- Holds the top of a landing leg under a drone's hub, at two of four corners. The other two need its mirror image.
- Datum: hub centre, x fore and aft, y sideways, heights from the hub's underside.
- Three M5 bolts come down through the hub and end 7 mm below it, at x/y 92.9/83.1, 125.8/102.1 and 151.3/57.9 mm.
- The leg is a 20 mm tube along y, with its axis at x 127, 19 mm below. It runs inward to y 46 and starts to bend outboard of 108.
- Legs come as a welded frame with some scatter, and must go in from below.
- Worst load: about 50 N m, tipping the leg in the y-z plane, either way.
- Wet, dirty service. 500 a year, and as many mirrored.

The frame has to come in from below, and with some scatter, so the socket is an open saddle that a separate cap can close. Saddle and flange have one section along y. That makes it an extrusion in 6061-T6, and both hands are sawn from the same bar, 57 mm long, and differ only in their drilling.

The flange is 72 mm wide and 7 mm thick, which gives the M5 bolts 7 mm of thread. Below it a 39 mm boss holds the 20.2 mm half-round saddle, with chamfered edges to lead the tube in. Its crown is 8.9 mm below the hub, so the bolt that comes down over the leg stops about 2 mm short of the tube.

Four M4 threads for the cap lie 30 mm apart across the leg and 37 mm along it. The 50 N m become 50/0.037 = 1.35 kN on a pair, or 0.68 kN a screw, in 9 mm of thread: the holes are threaded 11 mm deep, and an M4 x 16 through the cap's 6 mm flange and the 1 mm gap fills 9 mm of that. The part is anodised.

The part in build123d (millimetres):

```python
"""Leg socket left. Heights are from the arms' plane, so the hub's underside is at z = -24."""

from build123d import *

ARM_Z = 665  # the arms' plane above the floor
ARM_ANGLES = (30, 90, 150, 210, 270, 330)  # bearings of the drone's six arms, whose bolts come down through the hub
PITCH = {3: 0.5, 4: 0.7, 5: 0.8, 6: 1, 8: 1.25}
PLATE_T = 2
ROOT_BOLT_Y = 25.5
ROOT_BOLTS = [(r, side * ROOT_BOLT_Y) for r in (122, 160) for side in (1, -1)]
ROOT_H = 44
CLAMP_GAP = 1
SKID_D = 20
LEG_X = 127
LEG_Z = ARM_Z - 43
LEG_SOCKET_X, LEG_SOCKET_Y, LEG_SOCKET_T, LEG_SOCKET_BOSS, LEG_SOCKET_BORE = (86, 158), (51, 108), 7, 39, 20.2  # open saddles take up the weldment's scatter
LEG_CAP_SCREWS = (30, 37)
LEG_CAP_TAP = 11
PLATE_Z = ROOT_H / 2 + PLATE_T  # outer faces of the hub plates


def turned(point, degrees):
    return tuple(Vector(*point).rotate(Axis.Z, degrees))[:len(point)]


def span(x0, x1, y0, y1, mode=Mode.ADD):
    """A rectangle by its edges."""
    with Locations(((x0 + x1) / 2, (y0 + y1) / 2)):
        return Rectangle(abs(x1 - x0), abs(y1 - y0), mode=mode)


def bore(at, along, d, depth):
    """A plain hole from a point, for the part being built."""
    add(Solid.make_cylinder(d / 2, depth, Plane(at, z_dir=along)), mode=Mode.SUBTRACT)


def tapped(at, along, d, depth):
    """A blind thread, with its core hole two pitches deeper."""
    bore(at, along, d, depth)
    bore(at, along, d - PITCH[d], depth + 2 * PITCH[d])


LEG_AXIS = LEG_Z - ARM_Z
LEG_CAP_AT = (LEG_X, sum(LEG_SOCKET_Y) / 2)
LEG_CAP_HOLES = [(a * LEG_CAP_SCREWS[0] / 2, b * LEG_CAP_SCREWS[1] / 2) for a in (1, -1) for b in (1, -1)]


def leg_socket_section():
    """The extrusion of the leg sockets, as x and height from the arms' plane."""
    with BuildSketch(mode=Mode.PRIVATE) as section:
        span(*LEG_SOCKET_X, -PLATE_Z, -PLATE_Z - LEG_SOCKET_T)
        span(LEG_X - LEG_SOCKET_BOSS / 2, LEG_X + LEG_SOCKET_BOSS / 2, -PLATE_Z, LEG_AXIS + CLAMP_GAP / 2)
        fillet(section.vertices().filter_by(lambda v: abs(v.Y + PLATE_Z + LEG_SOCKET_T) < 0.01), 2)
        with Locations((LEG_X, LEG_AXIS)):
            Circle(LEG_SOCKET_BORE / 2, mode=Mode.SUBTRACT)
        chamfer(section.vertices().group_by(Axis.Y)[0].filter_by(lambda v: abs(v.X - LEG_X) < SKID_D * 0.6), 1)  # lead-in
    return section.sketch


def leg_socket_bolts(side):
    """Three of an arm's root bolts hold the socket; the fourth has a nut."""
    return [(x, y) for x, y in (turned(bolt, side * ARM_ANGLES[0]) for bolt in ROOT_BOLTS) if abs(y) > LEG_SOCKET_Y[0]]


def leg_cap_screws(side):
    return [(LEG_CAP_AT[0] + x, side * LEG_CAP_AT[1] + y) for x, y in LEG_CAP_HOLES]


side = 1

section = leg_socket_section()
with BuildPart(mode=Mode.PRIVATE) as part:
    extrude(Plane.XZ.offset(-side * LEG_SOCKET_Y[0]) * section, LEG_SOCKET_Y[1] - LEG_SOCKET_Y[0], dir=(0, side, 0))
    for x, y in leg_socket_bolts(side):
        bore((x, y, -PLATE_Z), (0, 0, -1), 5, SKID_D)
    for x, y in leg_cap_screws(side):
        tapped((x, y, LEG_AXIS + CLAMP_GAP / 2), (0, 0, 1), 4, LEG_CAP_TAP)

result = part.part
```
